A drone's motor mount is held on the end of a round arm tube by two split clamps. Design the upper half, one part for both places.

Datum: tube axis; x along the tube, y across, z up; mm.

1. Tube: 25 outside, wall 1.5.
2. Above: a flat motor plate, underside at z = 17, fixed by M3 screws from above at y = ±16.5. They reach 5 below the plate.
3. Below: the matching lower half. M3 screws come up through it at y = ±16.5 and reach z = 6.
4. The two clamps stand 28 apart, and the motor axis is 26 beyond the outer one. A 100 N push on the motor loads the outer clamp with 193 N.
5. The motor must stand upright on the tube every time it is refitted. The tube has a 3.1 mm hole in its top for this, at one clamp.
6. Room: 43 wide in y.
7. Rain and vibration. 1,600 a year.

The half is a plain block with a round seat, milled from 6061-T6 bar and anodised. It is 8 mm thick and 42 mm wide, and reaches up to the motor plate at z = 17.

The seat is bored to 25 mm, the tube's own size. The block stops 0.5 mm above the tube's centre, so two halves leave a 1 mm gap and the screws squeeze the tube before the halves meet.

Both sets of screws share one pair of through threads. The upper screws end at z = 12 and the lower ones at z = 6, so they never touch. About 2.5 mm of metal stays between thread and seat.

A 2.98 mm hole through the crown holds a 3 mm dowel by its press fit. The dowel drops into the tube's hole and sets the motor upright. Every clamp has the hole, so one part serves both places, though only one of each pair gets a dowel.

CAD program (build123d, mm):

```python
"""Upper clamp."""

from build123d import *

ARM_D = 25
POD_GAP = 34
POD_CLAMP_T = 8
POD_CLAMP_W = 42
POD_SCREW_Y = 16.5
CLAMP_GAP = 1
POD_PIN, POD_PIN_PRESS = (3, 6), 0.02  # sets the pod upright on its tube, and is held by its press fit in the clamp
UP = (Align.CENTER, Align.CENTER, Align.MIN)
X = Vector(1, 0, 0)


def facing(at, way):
    """The place at a point, with its z along way."""
    return Plane(at, z_dir=way).location


def rod(at, way, d, length, mode=Mode.ADD):
    with Locations(facing(at, way)):
        Cylinder(d / 2, length, align=UP, mode=mode)


def bore(at, way, d, depth):
    rod(at, way, d, depth, Mode.SUBTRACT)


def through(at, way, d, reach=60):
    bore(Vector(at) - Vector(way) * reach, way, d, 2 * reach)


def block(x, y, z, mode=Mode.ADD):
    """A box between the limits x, y and z."""
    with Locations((sum(x) / 2, sum(y) / 2, sum(z) / 2)):
        Box(abs(x[1] - x[0]), abs(y[1] - y[0]), abs(z[1] - z[0]), mode=mode)


def half_clamp(thick, width, height, d, screw_y, hole):
    """Half of a split clamp, on the +z side of a tube along x."""
    with BuildPart() as half:
        block((-thick / 2, thick / 2), (-width / 2, width / 2), (CLAMP_GAP / 2, height))
        through((0, 0, 0), X, d)
        with Locations((0, -screw_y), (0, screw_y)):
            Hole(hole / 2)
    return half.part


with BuildPart() as clamp:
    add(half_clamp(POD_CLAMP_T, POD_CLAMP_W, POD_GAP / 2, ARM_D, POD_SCREW_Y, 3))
    Hole((POD_PIN[0] - POD_PIN_PRESS) / 2)

result = clamp.part
```
